Air passes from a plastic duct up into the suction fan of a robot vacuum, and the joint between them must not leak at 9,000 Pa. Both parts have a round opening of Ø22 mm on the same axis, in flat faces that lie 1.4 mm apart. The duct's face ends about 15.7 mm from the axis. The fan spins at 48,000 rpm and stands on soft rubber mounts, so it moves slightly; the joint must not carry its vibration into the duct. The air is filtered but can be damp. The seal is put on the duct before the fan is lowered from above. 200,000 are used each year.

A hard seal would bridge the fan's rubber mounts, so the choice is soft foam. It must be a closed-cell grade, such as soft EPDM: open cells, squeezed this lightly, would let air through and soak up damp. It is self-adhesive, which holds it on the duct while the fan is lowered onto it, and it is cut from sheet on a steel-rule die.

A thickness of 2 mm is squeezed to the 1.4 mm gap, by 30%. The fan can then move a few tenths on its mounts while the foam keeps touching both faces.

The inner diameter equals the 22 mm openings, so the ring neither narrows the air's path nor leaves a step for it. The outer diameter is 30 mm. This gives a band 4 mm wide, which still seals if the ring is stuck on a millimetre off centre, and keeps the force on the fan's soft mounts low.

The model, in build123d:

```python
"""Fan gasket."""

from math import radians, tan
from build123d import *

ADD = Mode.ADD
CUT = Mode.SUBTRACT
DRAFT = 1.0
FAN_INLET = 22


def lean(height, draft=DRAFT):
    return abs(height) * tan(radians(draft))


def bosses(places, d, start, end, draft=DRAFT, mode=ADD, on=Plane.XY):
    """Round posts of diameter d at their foot."""
    plane = lambda at: Plane(on.from_local_coords((*at, start)), x_dir=on.x_dir, z_dir=on.z_dir * (1 if end > start else -1))
    high = abs(end - start)
    posts = [Solid.make_cone(d / 2, d / 2 - lean(high, draft), high, plane(at)) if draft else Solid.make_cylinder(d / 2, high, plane(at)) for at in places]
    return add(posts, mode=mode)


def holes(places, d, start, end, draft=0.0, on=Plane.XY):
    return bosses(places, d, start, end, draft, CUT, on)


O = [(0, 0)]
outer = FAN_INLET + 8
inner = FAN_INLET
thick = 2

with BuildPart() as washer:
    bosses(O, outer, 0, thick, 0)
    holes(O, inner, 0, thick)

result = washer.part
```
